Something must keep the drone's battery down if the aircraft tips over, and let go for one gloved hand. The pack weighs 46 N and lifts straight up.

Measure x forward from the pack's centre, y to the right from the centre line, z from the deck.
- Deck: M3 threads at x -20.5 and -11.5, y 89. It is cut away for the pack up to y 77.
- Tail cover, 3 to 5 mm above the deck: its opening spans x -32 to -3, y 70 to 106.
- Pack: its side is at y 73, its lid at z 37. Corner posts stand out to y 76, up to z 22.5; the one beside the latch spans x -40 to -22. A notch in the lid, x -14 to 18, starts flush at y 71 and slopes down inward at 20 degrees to y 66.5.
- The pack's handle passes over the notch, with its underside at z 52.5 and its outer side at y 71.

It is opened several times an hour, outdoors, among farm chemicals. We need 600 a year.

A springy lever in one piece saves a pivot and a spring, and acetal takes repeated bending. It must be a black, UV-stabilised grade, as plain acetal embrittles in sunlight. It is injection moulded; the two screw holes are drilled afterwards. The mould opens along y and needs a slide under the hook, whose underside is undercut by 3.5 mm.

The foot has to stand in the cover's opening, but the notch lies further forward, so the lever leans forward by 24.5 degrees. It is 2 mm thick and 24 mm wide. Gussets stiffen its upper part, so it bends only over an 18 mm high waist just over the foot, between 3.5 and 21.5 mm above the deck. A 0.5 mm bevel eases the corner between waist and foot. The lever turns about the waist's middle, 24 mm below the hook's tip. The tip must go from y 68 to y 73 to pass the pack's side. That takes 11.5 degrees, and the mean strain in the waist is 0.201 x 2 / (2 x 18) = 1.1%. The finger pulls about 34 mm above the waist's middle, so the waist's lower end strains (34 + 9) / 34 = 1.26 times as much, 1.4%.

The hook reaches in 9.5 mm, with 0.6 mm of play. Its underside follows the notch's 20 degrees. That is square to a line from the waist's middle, so a pull on the pack doesn't turn the hook outward. This is why the waist sits so low: 9 mm higher, the hook would turn under the pull, and without friction it would hold the pack's 46 N but let go at about 90 N, which a knock in a tip-over can reach. The pull passes 9 x tan 20 = 3.3 mm from either end of the waist, so 46 N gives 46 x 3.3 / 16 = 9 MPa there. The hook's top is ramped, so the descending pack opens it. That takes about 30 N without friction, but about 50 N at a friction coefficient of 0.2, a little more than the pack's weight, so a light push is still needed. A 15 mm deep head gives a gloved finger its grip.

The part in FreeCAD (millimetres):

```python
"""Battery latch. x runs forward, y to the left and z up. The pack's centre is at x -142 and the deck at z 321.5; the latch stands on the right, at negative y."""

import math
import FreeCAD as App
import Part
from FreeCAD import Vector

SIDES = (1, -1)  # front, back
CORNERS = ((-1, -1), (1, -1), (1, 1), (-1, 1))
CLEAR = {3: 3.4, 4: 4.5, 5: 5.5, 6: 6.6}
DRAFT = 1
RIB_DRAFT = 0.6
ARM_Z = 295
FRAME_H = 50
PLATE_T = 1.5
FRAME_HIGH = ARM_Z + FRAME_H / 2
DECK_Z = FRAME_HIGH + PLATE_T
TANK_PAD_H = 4
BATTERY_SIZE = (74, 146, 227)
BATTERY_EDGE = 2
CAGE_LOW = 126
CAGE_T = 1.5
BATTERY_LOW = CAGE_LOW + CAGE_T + TANK_PAD_H
BATTERY_TOP = BATTERY_LOW + BATTERY_SIZE[2]
LATCH_FOOT, LATCH_SCREWS = ((-171, -147), (-94, -77.5), 3), [(-162.5, -89), (-153.5, -89)]
LATCH_T = 2
LATCH_HEAD = (15, 375)
LATCH_LEAN = 24.5
LATCH_WAIST, LATCH_HOOK, LATCH_PLAY = (325, 343), (9.5, 13, 20), 0.6  # it bends between these heights; hook: reach, height, undercut in degrees


def taper(length, draft=DRAFT):
    """What a moulded wall leans over this length."""
    return length * math.tan(math.radians(draft))


def rectangle(xs, ys):
    return [(xs[i > 0], ys[j > 0]) for i, j in CORNERS]


def latch_block(corners, start=0, width=LATCH_FOOT[0][1] - LATCH_FOOT[0][0]):
    """A convex profile of (distance out from the lever's inner face, z), across part of the leaning lever's width and drafted from that face."""
    (back, _), (_, face), foot = LATCH_FOOT
    front, rear = [
        [Vector(back + taper(z - DECK_Z - foot, LATCH_LEAN) + start + width / 2 + end * (width / 2 - taper(abs(out))), face - out, z) for out, z in corners]
        for end in SIDES
    ]
    outlines = [front, rear] + [[front[i - 1], front[i], rear[i], rear[i - 1]] for i in range(len(corners))]
    faces = [Part.Face(Part.makePolygon(points + points[:1])) for points in outlines]
    return Part.Solid(Part.Shell(faces))


def latch_head(wall):
    """The box on the lever's end, or with a wall the room in it."""
    (back, front), (depth, top), floor = LATCH_FOOT[0], LATCH_HEAD, latch_catch(0) + wall
    return latch_block([(0, floor), (depth - wall, floor + taper(depth)), (depth - wall, top - 3 - wall), (LATCH_T, top - wall), (0, top - wall)], wall, front - back - 2 * wall)


def latch_catch(out):
    """The z of the hook's undercut face, which lies square to the line from the waist's middle, so that no pull on the battery opens it."""
    return BATTERY_TOP + LATCH_PLAY + taper(out - LATCH_FOOT[1][1] - BATTERY_SIZE[1] / 2 + BATTERY_EDGE, LATCH_HOOK[2])


def latch_moulding():
    """A leaning lever that bends just over its foot. Its ramped hook springs over the battery's lid, under the handle, and a finger on its head frees it."""
    xs, ys, foot = LATCH_FOOT
    width, toe, base, hook = xs[1] - xs[0], ys[1] - ys[0], DECK_Z + foot, latch_catch(0)
    (reach, rise, _), depth, (root, neck) = LATCH_HOOK, LATCH_HEAD[0], LATCH_WAIST
    tip = latch_catch(-reach)
    latch = latch_block([(0, DECK_Z), (toe, DECK_Z), (toe, base - taper(toe, RIB_DRAFT)), (0, base)])
    latch = latch.fuse(latch_block(rectangle((0, LATCH_T), (DECK_Z, hook + 1))))
    latch = latch.fuse(latch_head(0)).removeSplitter()
    latch = latch.cut(latch_head(LATCH_T))
    blocks = [
        latch_block([(0, hook), (-reach, tip), (-reach, tip + LATCH_T), (0, hook + LATCH_T)]),
        latch_block([(0, base - 1), (LATCH_T + root - base + 1, base - 1), (LATCH_T, root), (0, root)]),  # a bevel between waist and foot
    ]
    for start in (0, width - LATCH_T):
        blocks.append(latch_block([(0, neck), (depth, neck + 3), (depth, hook + 1), (0, hook + 1)], start, LATCH_T))
        blocks.append(latch_block([(0, hook + 1), (-reach, tip + 1), (-reach, tip + LATCH_T), (0, tip + rise)], start, LATCH_T))
    for block in blocks:
        latch = latch.fuse(block).removeSplitter()
    return latch


latch = latch_moulding()
for x, y in LATCH_SCREWS:
    latch = latch.cut(Part.makeCylinder(CLEAR[3] / 2, LATCH_FOOT[2], Vector(x, y, DECK_Z)))

result = latch.removeSplitter()
Part.show(result)
```
